- A side cover for a robot's torso, below the shoulder. It must come off with the arm in place, to reach what lies behind.
- Datum: the shoulder's sideways axis; x from the torso's middle, y forward, z up.
- Chest and back covers meet it at y 46 and −42, and end underneath at x 99.8. Their outline there, which it continues, runs through x 116 at z −244, 127 at −187, 123 at −159, 134 at −69 and 145 at −40.
- A fixed ring, 114 mm across, surrounds the shoulder axis.
- Upper fixing: M4 threads at y ±20, z −64, under tabs of the neighbouring covers whose outer face is at x 130.
- Lower fixing: tabs at y ±20, z −203, outer face at x 120, with pilot holes for 2.9 mm tapping screws.
- Loads: knocks from totes and elbows.
- 50 a year.

The cover must slide straight out sideways past a ring that stays on the robot. So instead of closing round the ring, I cut its top away to a 114.6 mm circle. Two short horns remain beside the ring, and nothing hooks behind it.

Between the two neighbours the outline doesn't change, so the panel is a plain bent strip, 87.6 mm wide, with 0.6 mm seams at front and rear. The edge underneath stops at x 100.4 for the same seam, since the sintering's ±0.3 mm and the paint could close one of 0.2 mm. The wall is 2.5 mm.

I sinter it in PA12 and paint it. The four fixing points need sunken bosses of different depth on a kinked wall, and a mould for 50 a year would cost more than the parts.

Each boss is 11 mm across and reaches inward to its tab, so tightening a screw doesn't pull the wall in. Its outer end follows the sloping wall and lies within it: cut flat at x 134, the upper two would leave a slit of up to 1.3 mm over the top third of each. The heads sit in wells on 2 mm of material: M4 above, where the metal frame is, and tapping screws below. With the lower tabs at x 120, the wells there are only 1.9 mm deep, and a pan head, 2.4 mm high, would stand 0.5 mm proud, where a tote can catch it. So the tapping screws are countersunk: their heads, 1.7 mm high, go into the 2 mm under the well, and their tops lie 1.9 mm below the surface.

The model, in build123d:

```python
"""Right flank. z = 0 lies 315 below the shoulder's axis."""

import math
from dataclasses import dataclass
from functools import cache
from build123d import *

SHOULDER_Z = 315
CLEAR = {2.5: 2.9, 3: 3.4, 4: 4.5, 5: 5.5, 6: 6.6, 8: 9}
BEARINGS = {6803: (17, 26, 5), 6804: (20, 32, 7), 6805: (25, 37, 7), 9008: (90, 106, 8)}  # 9008: thin crossed rollers
TAPPING_CLEAR = 3.3
TAPPING_SINK = 6.3  # the mouth of the 90 degree countersink for a 2.9 tapping screw


@dataclass(frozen=True)
class Drive:
    """A joint drive on its own z axis: the output face is z = 0, and all else lies below it"""

    size: int
    ratio: int
    rated: int
    peak: int
    od: int  # the reducer's flange
    nose: int  # its crossed roller bearing
    nose_l: int
    gear_l: int
    out: int  # the output flange, its bolt circle, thread and screws
    out_pcd: int
    out_m: int
    out_n: int
    mount_pcd: int
    mount_m: int
    mount_l: int
    body: int
    stator: int
    stack: int
    brake: int
    tie_pcd: int
    tie_m: int
    length: int
    grams: tuple  # reducer, stator, magnet ring, brake, drive board
    hollow: bool = False  # an arm's gear round the wide bore of the leg's drives

    name = property(lambda d: f"{d.size}{'H' * d.hollow}")
    leg = property(lambda d: d.size > 20)
    wide = property(lambda d: d.leg or d.hollow)
    bearing = property(lambda d: 6805 if d.wide else 6803)
    idler = property(lambda d: 6805 if d.leg else 6804)
    stub_bore = property(lambda d: BEARINGS[d.idler][0] - 5)
    journal = property(lambda d: BEARINGS[d.bearing][0])
    hub = property(lambda d: d.journal - 1)
    magnet_seat = property(lambda d: d.journal + 3)
    race = property(lambda d: BEARINGS[d.bearing][1] - 2.6)  # a shoulder of this bore touches the outer ring only
    seal = property(lambda d: (37, 5) if d.wide else (25, 3))
    tube = property(lambda d: 18 if d.wide else 12)
    pilot = property(lambda d: 34 if d.wide else 24)
    flange = property(lambda d: {28: 8, 32: 6.5}[d.size] if d.leg else 5)  # the housing's, which the mounting screws pass
    floor = property(lambda d: 6 if d.leg else 4)
    board_m = property(lambda d: 3 if d.leg else 2.5)
    z_flange = property(lambda d: -d.gear_l - d.flange)
    z_wall = property(lambda d: -d.gear_l - (13 if d.wide else 9))
    z_rear = property(lambda d: d.z_wall - d.stack - 0.5)  # the rear bearing's inner face
    z_end = property(lambda d: d.z_rear - SPIGOT)
    z_plate = property(lambda d: d.z_end - BEARINGS[d.bearing][2])
    z_brake = property(lambda d: d.z_plate - d.brake)
    z_board = property(lambda d: d.z_brake - BOARD_POST)
    z_shaft = property(lambda d: d.z_brake - 3)  # the rotor shaft's rear end
    z_tube = property(lambda d: d.z_board - 0.4)  # the cable tube's
    z_floor = property(lambda d: d.floor - d.length)  # inside the cup
    trunk = property(lambda d: LEG_TRUNK if d.wide else ARM_TRUNK)
    sockets = property(lambda d: (XT60, LEG_SIGNALS) if d.leg else (XT30, ARM_SIGNALS))
    port = property(lambda d: 19 if d.leg else 13)  # the windows to those sockets in an idler cup's side; a plug passes their bushes
    port_spread = property(lambda d: 18 if d.leg else 22)
    port_angles = property(lambda d: (180 - d.port_spread, 180 + d.port_spread))
    z_port = property(lambda d: d.z_floor + d.port / 2 + 0.2)
    rim = property(lambda d: d.stator / 2 - 1)  # from the axis to the sockets' mouths
    inlet_d = property(lambda d: 16 if d.wide else 11)  # the hole in an end cup's floor for the lead that is soldered on behind it
    inlet = property(lambda d: (d.inlet_d - d.stator) / 2 + 0.5)  # its y
    anchor = property(lambda d: 18 if d.wide else 12)  # from the axis to the soldered end of the lead that leaves through the tube
    lead_hole = property(lambda d: 8 if d.leg else 6)
    disc = property(lambda d: d.stator - 2 * d.lead_hole - 3)  # the brake's, clear of the motor's leads
    lead_r = property(lambda d: (d.stator - d.lead_hole) / 2 - 1.5)
    z_cam = property(lambda d: -d.gear_l + 3)

    def outputs(self, z=0):
        return circle(self.out_pcd, self.out_n, 180 / self.out_n, z)

    def dowel(self, z=0):
        return [(0, self.out_pcd / 2, z)]

    def mounts(self, z=0):
        return circle(self.mount_pcd, 8, 22.5, z) if self.leg else circle(self.mount_pcd, 6, 0, z)

    def holds(self, z=0):
        return circle(self.mount_pcd, 2, 90, z)

    def ties(self, z=0):
        return circle(self.tie_pcd, 4, 45, z)

    def posts(self, z=0):
        return circle(self.stator - 9, 3, 0, z)

    def leads(self, z=0):
        return [(*polar(self.lead_r, LEAD_ANGLE), z)]


SPIGOT = 2
BOARD_POST = 5
LEAD_ANGLE = 60
LEG_TRUNK = 6
ARM_TRUNK = 4
XT30, XT60 = (10, 10.3, 5.3), (16, 15.6, 8.2)  # depth, width and height of the two-pole sockets for 48 V: 15 A and 30 A
ARM_SIGNALS, LEG_SIGNALS = (7, 10, 5), (7, 16, 5)  # and of those for 24 V and signals: 8 and 14 poles in two rows, 2 mm pitch, 3 A
D20 = Drive(20, 160, 64, 120, 90, 75, 19, 28, 64, 54, 5, 4, 83, 4, 20, 76, 60, 15, 12, 68, 3, 89, (680, 165, 60, 130, 32))
D20H = Drive(20, 160, 64, 120, 90, 75, 19, 28, 64, 54, 5, 4, 83, 4, 20, 76, 60, 15, 12, 68, 3, 99, (640, 165, 35, 120, 36), hollow=True)
STEM_D = 93
STEM_TOP = 142
WAIST_D = 112
WAIST_LOW = 94
WAIST_T = 7
WAIST_Z = STEM_TOP - D20H.z_flange
TORSO_WALL = 2.5
TORSO_OUTLINES = {  # y: half outline as (x, z, corner radius), from the bottom up
    -72: [(92, 84, 10), (108, 132, 8), (100, 166, 6), (106, 240, 6), (126, 270, 10), (126, 333, 8), (104, 334, 4), (70, 337, 4)],
    -65: [(104, 77, 16), (119, 130, 12), (110, 163, 8), (118, 243, 8), (138, 272, 14), (138, 359, 10), (106, 360, 6), (72, 364, 6)],
    -42: [(116, 71, 24), (127, 128, 20), (123, 156, 20), (134, 246, 20), (145, 275, 24), (145, 378, 12), (108, 379, 10), (76, 384, 10)],
    46: [(116, 71, 24), (127, 128, 20), (123, 156, 20), (134, 246, 20), (145, 275, 24), (145, 378, 12), (108, 379, 10), (76, 384, 10)],
    80: [(110, 74, 20), (121, 130, 16), (117, 160, 14), (127, 244, 14), (138, 272, 18), (138, 362, 12), (106, 363, 8), (72, 367, 8)],
    92: [(98, 84, 14), (108, 132, 10), (102, 166, 8), (110, 240, 8), (124, 270, 12), (124, 337, 10), (104, 338, 4), (70, 341, 4)],
}
BACK, FLANK_REAR, FLANK_FRONT, CHEST = -72, -42, 46, 92
ARCH, ARCH_Y = ((92, 60), (74, 170)), -8
RING_D, RING_BORE, A1_X = 114, 93, 160
BLOCK_Z = WAIST_Z + WAIST_T
BLOCK_X = A1_X + D20.z_flange
FLANK_Y, FLANK_SCREW_Z, TAB_X = 20, (251, 112), (BLOCK_X + 3, 120)
X, Y, Z = Vector(1, 0, 0), Vector(0, 1, 0), Vector(0, 0, 1)
CUT, KEEP, FAR = Mode.SUBTRACT, Mode.INTERSECT, 900


def polar(r, angle):
    return r * math.cos(math.radians(angle)), r * math.sin(math.radians(angle))


def circle(pcd, count, first=0, z=0):
    return [(*polar(pcd / 2, first + 360 * k / count), z) for k in range(count)]


def both_sides(half):
    return half + [(-p[0], *p[1:]) for p in half[::-1]]


def outline(points):
    """A face through corners (u, v) or (u, v, radius)."""
    spots, arcs = [Vector(p[0], p[1]) for p in points], []
    for k, p in enumerate(points):
        here, r = spots[k], p[2] if len(p) > 2 else 0
        a, b = (spots[k - 1] - here).normalized(), (spots[(k + 1) % len(spots)] - here).normalized()
        half = math.acos(max(-1, min(1, a.dot(b)))) / 2
        arcs.append((here + a * (r / math.tan(half)), here + (a + b).normalized() * (r / math.sin(half) - r), here + b * (r / math.tan(half))) if r else (here,))
    edges = []
    for arc, after in zip(arcs, arcs[1:] + arcs[:1]):
        edges += [Edge.make_three_point_arc(*arc)] if len(arc) > 1 else []
        edges.append(Edge.make_line(arc[-1], after[0]))
    return Face(Wire(edges))


def shrunk(points, by, skip=0):
    """The corners of an anticlockwise outline, moved inward; skip leaves out the ends of an open line."""
    spots, out = [Vector(p[0], p[1]) for p in points], []
    for k, p in list(enumerate(points))[skip:len(points) - skip]:
        a, b = (spots[k] - spots[k - 1]).normalized(), (spots[(k + 1) % len(spots)] - spots[k]).normalized()
        moved = spots[k] + Z.cross(a + b) * (by / (1 + a.dot(b)))
        out.append((moved.X, moved.Y, max(p[2] - by * math.copysign(1, a.cross(b).Z), 1) if p[2] else 0))
    return out


def rect(u0, u1, v0, v1, r=0):
    return outline([(u0, v0, r), (u1, v0, r), (u1, v1, r), (u0, v1, r)])


def along_x(face, x0, x1, mode=Mode.ADD):
    """Extrudes a face drawn in (y, z); along_y takes (x, z), and along_z (x, y)."""
    return extrude(Plane.YZ.offset(x0) * face, x1 - x0, dir=X, mode=mode)


def along_y(face, y0, y1, mode=Mode.ADD):
    return extrude(Plane.XZ.offset(-y0) * face, y1 - y0, dir=Y, mode=mode)


def along_z(face, z0, z1, mode=Mode.ADD):
    return extrude(Plane.XY.offset(z0) * face, z1 - z0, dir=Z, mode=mode)


def block(x0, x1, y0, y1, z0, z1, mode=Mode.ADD):
    return along_z(rect(*sorted((x0, x1)), *sorted((y0, y1))), z0, z1, mode)


def turned(profile, at=Plane.XY, mode=Mode.ADD):
    """Revolves corners (diameter, z) or (diameter, z, chamfer) about the plane's normal."""
    spots, points = [Vector(p[0] / 2, p[1]) for p in profile], []
    for k, p in enumerate(profile):
        ways = [(spots[j % len(spots)] - spots[k]).normalized() * p[2] for j in (k - 1, k + 1)] if len(p) > 2 and p[2] else [Vector()]
        points += [tuple(spots[k] + way)[:2] for way in ways]
    return revolve(at * (Plane.XZ * outline(points)), Axis(at.origin, at.z_dir), mode=mode)


def sunk(points, way, profile, mode=CUT):
    """One turned shape at each point, its z along way."""
    add([turned(profile, Plane(p, z_dir=way), Mode.PRIVATE) for p in points], mode=mode)


def drill(points, way, d, depth, mode=CUT):
    """Holes that begin at the points; way points out of them."""
    sunk(points, way, [(0, 0), (d, 0), (d, -depth), (0, -depth)], mode)


def bosses(points, way, d, height):
    drill(points, -Vector(way), d, height, Mode.ADD)


def counterbore(points, way, d, depth, head, seat):
    sunk(points, way, [(0, 0), (head, 0), (head, -seat), (d, -seat), (d, -depth), (0, -depth)])


def torso_body(inset):
    """The torso's shape, or the room in it: a faceted back, straight flanks and a rounded chest."""
    places = [y + inset * (y == BACK) - inset * (y == CHEST) + 0.6 * inset * (BACK < y < FLANK_REAR) - 0.6 * inset * (FLANK_FRONT < y < CHEST) for y in TORSO_OUTLINES]
    wires = [Plane.XZ.offset(-y) * outline(shrunk(both_sides(half), inset)).outer_wire() for y, half in zip(places, TORSO_OUTLINES.values())]
    return Solid.make_loft(wires, ruled=True)


def arch(grow):
    """The recess in the back that the thigh folds into."""
    (x0, z0), (x1, z1) = ARCH
    with BuildPart() as part:
        along_y(outline(both_sides([(x0 + grow, z0, 0), (x1 + grow, z1 + grow, 8 + grow)])), BACK - 5, ARCH_Y + grow)
        along_x(outline([(BACK - 6, z1 + 1.4 * grow + 4), (BACK + 12, z1 + 1.4 * grow - 4), (ARCH_Y + 8, 112 + 1.4 * grow), (ARCH_Y + 8, FAR), (BACK - 6, FAR)]),
                -FAR, FAR, CUT)
    return part.part


@cache
def torso_skin():
    with BuildPart() as part:
        add(torso_body(0))
        add(arch(0), mode=CUT)
        with BuildPart(mode=CUT):
            add(torso_body(TORSO_WALL))
            add(arch(TORSO_WALL), mode=CUT)
        turned([(0, 0), (STEM_D + 6, 0), (STEM_D + 6, WAIST_LOW - 4), (WAIST_D + 4, WAIST_LOW - 4), (WAIST_D + 4, BLOCK_Z), (0, BLOCK_Z)], mode=CUT)
        along_z(rect(-24, 18, -64, -40, 4), WAIST_LOW, BLOCK_Z, CUT)
        drill([(FAR, 0, SHOULDER_Z)], X, RING_BORE + 4, 2 * FAR)
    return part.part


FLANK_ZONE = (100, SHOULDER_Z)
side = 1

with BuildPart() as part:
    add(torso_skin())
    block(FLANK_ZONE[0] + 0.4, FAR, FLANK_REAR + 0.2, FLANK_FRONT - 0.2, 0, FLANK_ZONE[1] - 20, KEEP)
    drill([(FAR, 0, SHOULDER_Z)], X, RING_D + 0.6, FAR)  # it comes off past the shoulder ring
    for z, x, d in zip(FLANK_SCREW_Z, TAB_X, (CLEAR[4], TAPPING_CLEAR)):
        points = [(x, y, z) for y in (FLANK_Y, -FLANK_Y)]
        with BuildPart():  # the bosses end within the sloping wall
            bosses(points, X, 11, 15)
            add(torso_body(1), mode=KEEP)
        counterbore([(x + 15, y, z) for _, y, _ in points], X, d, 16, d + 3.6, 13)
    sinks = [(TAB_X[1] + 2, y, FLANK_SCREW_Z[1]) for y in (FLANK_Y, -FLANK_Y)]  # in the floors of the lower wells
    sunk(sinks, X, [(0, 1), (TAPPING_SINK, 1), (TAPPING_SINK, 0), (0, -TAPPING_SINK / 2)])
    if side < 0:
        mirror(about=Plane.YZ, mode=Mode.REPLACE)

result = part.part
```
